- One end of a toy robot's leg barrel, 44 mm in diameter. It carries the pivot and holds the foot.
- Datum: pivot axis x, barrel middle x = 0; this end runs from x = −6.7 to −17.5. Toe toward −y, z up.
- Hip band: a web from x = −6.5 to −4.7 with an 8.3 mm bore turns ±15°. Slots above and below the pivot, radius 16.6 to 19.9, ±22.6°, take the stops.
- Click ring on the web: 8.3 mm bore, forks 2.6 mm wide above and below, from radius 16.7 outward. A spring round the post, 6.5 mm long as fitted, presses it on from the opposite cheek with 16 N.
- Opposite cheek: a 5.65 mm socket from x = −1.5 to 4.6, with an axial 2.6 mm screw; grooves 2.4 mm wide from x = 6.8 clock it to this part.
- Foot: one pocket for this tab and the opposite cheek's, x ±13.85, y ±7.65, floor z = −31; screws upward at x = ±10.2.
- End cap: 25 mm across, two snap legs 5 mm wide at z = ±9.5, catching 7 mm deep.
- Load: 50 N at the toe, 57 mm from the pivot.
- 120,000 a year.

A toe load of 50 N × 57 mm = 2.85 N m must pass from the foot into the hip. I mould shell, tab, post, stops and keys as one ABS piece, so beyond the foot's screwed pocket no joint lies in that path.

The post is 8 mm thick through the hip and the ring, then 5.5 mm in the opposite socket. Its screw hole is 11 mm deep.

Two stop lugs stand at 18.25 mm mean radius and share 156 N. Each measures about 4.8 by 2.7 mm at its root, so it sees 6 MPa in shear, or 12 MPa if one bears alone. Blocks behind them run out to the rim.

The ring's keys stand on the ends of these lugs, beyond the hip's slots. They run on into the opposite cheek's grooves and end at x = 11.

A hollow tab with a central screw boss fills its end of the foot's pocket; a side pin cores its hole. Ribs 2 mm thick tie hub, tab and rim together.

The model, in CadQuery:

```python
"""Post cheek."""

import math
import cadquery as cq

X = (1, 0, 0)
Z = (0, 0, 1)
OUT = (-1, 0, 0)
WALL = 2.0
RIB = 1.6
DRAFT = 1.0
RIB_DRAFT = 0.8
FIT_DRAFT = 0.6
PLAY = 0.15  # a side, in journals and seats
LEAD_IN = 0.4
PILOT_D = 2.15
BOSS_D = 5.5
SPIGOT = 0.8
POST_D, POST_NECK_D, POST_SHOULDER = 8.0, 5.5, 3.0  # above its shoulder the post enters the opposite cheek's socket
LARGE_KEYS = (17.0, 19.5)
CLICK_KEY = 2.4
RING_THICK = 2.0
SPRING_FITTED = 6.5
SPRING_SEAT_D = 13.4
CLICK_STACK = RING_THICK + SPRING_FITTED
POST_HIGH, POST_PILOT = CLICK_STACK + SPIGOT, 11.0  # the screw bites while the spring is still slack, and draws it down
LEG_CAP_D = 25.0
CAP_SUNK = 0.4
SNAP_R = 9.5
SNAP_LONG = 7.0
SNAP_WIDE = 5.0
BARREL_R, BARREL_HALF, BAND_HALF = 22.0, 17.5, 6.5
CHEEK_FROM = BAND_HALF + 0.2
HIP_WEB = -BAND_HALF + 1.8
LEG_LUG, CHEEK_WELL = (16.9, 19.6, 7.5), 9.0  # a stop lug: inner radius, outer radius, half its angle
LEG_LUG_TURNS = (90, 270)
CHEEK_RIB, CHEEK_RIB_Y = 2.0, 6.2  # ribs tie tab, hub and rim together
LEG_KEY_END = 11.0
TAB_X, TAB_HALF, TAB_END, TAB_PILOT = 10.2, 7.5, -31.0, 9.1


def slope(degrees):
    return math.tan(math.radians(degrees))


def about(middle, size):
    return middle - size / 2, middle + size / 2


def turned(profile, at, way):
    """A profile of (radius, z) or (radius, z, corner radius), revolved about the way, along which z is measured."""
    points = [(p[1], p[0]) for p in profile]
    sketch = cq.Sketch().polygon(points + points[:1])
    for p in profile:
        if len(p) > 2:
            sketch = sketch.vertices(cq.selectors.NearestToPointSelector((p[1], p[0], 0))).fillet(p[2]).reset()
    plane = cq.Plane(origin=at, xDir=way, normal=(0, 1, 0))
    return cq.Workplane(plane).placeSketch(sketch).revolve(360, (0, 0, 0), (1, 0, 0))


def rod(at, way, long, d, draft=0.0):
    """A cylinder of diameter d at its start; with draft it widens along the way."""
    return turned([(0, 0), (d / 2, 0), (d / 2 + long * slope(draft), long), (0, long)], at, way)


def slab(x0, x1, ys, zs, draft=FIT_DRAFT):
    """A box that has these sizes at x0 and widens towards x1."""
    wide, high = abs(ys[1] - ys[0]), abs(zs[1] - zs[0])
    more = 2 * abs(x1 - x0) * slope(draft)
    return (
        cq.Workplane("YZ", origin=(x0, sum(ys) / 2, sum(zs) / 2))
        .rect(wide, high)
        .workplane(offset=x1 - x0)
        .rect(wide + more, high + more)
        .loft(ruled=True)
    )


def stop_lug(lug, middle, x0, x1):
    """Part of a ring about x; its middle is an angle from y."""
    r0, r1, half = lug
    return (
        cq.Workplane("XY")
        .polyline([(x0, r0), (x1, r0), (x1, r1), (x0, r1)])
        .close()
        .revolve(2 * half, (0, 0, 0), (1, 0, 0))
        .rotate((0, 0, 0), (1, 0, 0), middle - half)
    )


def pilot(at, way, deep, d=PILOT_D):
    """A thread-forming screw's hole, with its lead-in."""
    return turned([(0, 0), (d / 2 + LEAD_IN, 0), (d / 2, LEAD_IN), (d / 2 - deep * slope(RIB_DRAFT), deep), (0, deep)], at, way)


def peg(z0, z1, d, draft=FIT_DRAFT):
    """A round peg that narrows from z0 to its chamfered tip at z1. Here z = 0 is the face of the hip's web under the click ring."""
    r = d / 2 - (z1 - z0) * slope(draft)
    return turned([(0, z0), (d / 2, z0), (r, z1 - LEAD_IN), (r - LEAD_IN, z1), (0, z1)], (HIP_WEB, 0, 0), X)


def click_key(radii, s, z0, z1):
    """A key on side s, with its size at z = 0 and a chamfered tip."""
    r0, r1 = radii
    root = z0 * slope(FIT_DRAFT)
    neck = z1 * slope(FIT_DRAFT)
    tip = neck + LEAD_IN
    return (
        cq.Workplane("YZ", origin=(HIP_WEB + z0, 0, s * (r0 + r1) / 2))
        .rect(CLICK_KEY - 2 * root, r1 - r0 - 2 * root)
        .workplane(offset=z1 - 2 * LEAD_IN - z0)
        .rect(CLICK_KEY - 2 * neck, r1 - r0 - 2 * neck)
        .workplane(offset=2 * LEAD_IN)
        .rect(CLICK_KEY - 2 * tip, r1 - r0 - 2 * tip)
        .loft(ruled=True)
    )


r, end = BARREL_R, BARREL_HALF
cap_x = -end + CAP_SUNK
lug_r0, lug_r1, lug_half = LEG_LUG

# the room inside the cheek, less its ribs, the ledges a snapped cap's barbs catch behind, and the roots of the stop lugs
room = turned(
    [(0, CHEEK_FROM), (r - 1.7, CHEEK_FROM), (r - 1.9, end - 6.2, 5.3), (r - 6.7, end - WALL, 1.3), (0, end - WALL)],
    (0, 0, 0), OUT,
)
rib_from = -CHEEK_FROM - 0.1
room = room.cut(slab(rib_from, -end, (-r, r), about(0, CHEEK_RIB), RIB_DRAFT))
for s in (1, -1):
    room = (
        room
        .cut(slab(cap_x + SNAP_LONG, cap_x + 1, about(0, SNAP_WIDE), (s * (SNAP_R - 0.1), s * (SNAP_R + RIB)), RIB_DRAFT))
        .cut(slab(rib_from, -end, about(s * CHEEK_RIB_Y, CHEEK_RIB), (-r, r), RIB_DRAFT))
        .cut(slab(-CHEEK_FROM, -end, about(0, 2 * lug_r1 * slope(lug_half)), (s * (lug_r0 - 0.3), s * r), RIB_DRAFT))
    )

# an end of the leg's barrel, with its tab for the foot
tab_x = CHEEK_FROM - 2 * TAB_X
part = (
    turned([(0, CHEEK_FROM), (r, CHEEK_FROM), (r - 0.2, end - 5.5, 7), (r - 6, end, 3), (0, end)], (0, 0, 0), OUT)
    .union(slab(tab_x, -CHEEK_FROM, about(0, 2 * TAB_HALF - 0.2), (TAB_END + 0.1, 3.5 - r)))
    .cut(room)
)
for s in (1, -1):
    part = part.cut(slab(tab_x + WALL, -CHEEK_FROM, (s * BOSS_D / 2, s * (TAB_HALF - WALL - 0.3)), (TAB_END + WALL, -r)))

# the hub
part = part.union(rod((-BAND_HALF, 0, 0), OUT, end - 1 - BAND_HALF, SPRING_SEAT_D, RIB_DRAFT))

# the recess for a snapped cap, and the windows for its two legs
part = part.cut(rod((cap_x, 0, 0), OUT, 2, LEG_CAP_D + 2 * PLAY))
for s in (1, -1):
    part = part.cut(slab(cap_x - 0.1, cap_x + SNAP_LONG + 0.1, about(0, SNAP_WIDE + 0.6), (s * (SNAP_R - 2), s * SNAP_R)))
part = part.cut(pilot((-TAB_X, 0, TAB_END), Z, TAB_PILOT))

# the post the hip turns on
part = (
    part
    .union(peg(-BAND_HALF - HIP_WEB, POST_SHOULDER, POST_D).union(peg(POST_SHOULDER, POST_HIGH, POST_NECK_D)))
    .cut(rod((-BAND_HALF - WALL, 0, 0), OUT, BARREL_HALF, CHEEK_WELL, DRAFT))
    .cut(pilot((HIP_WEB + POST_HIGH, 0, 0), OUT, POST_PILOT))
)

for turn in LEG_LUG_TURNS:
    part = part.union(stop_lug(LEG_LUG, turn, -CHEEK_FROM, HIP_WEB - 0.1))
for s in (1, -1):
    part = part.union(click_key(LARGE_KEYS, s, -0.1, LEG_KEY_END - HIP_WEB))

result = part
```
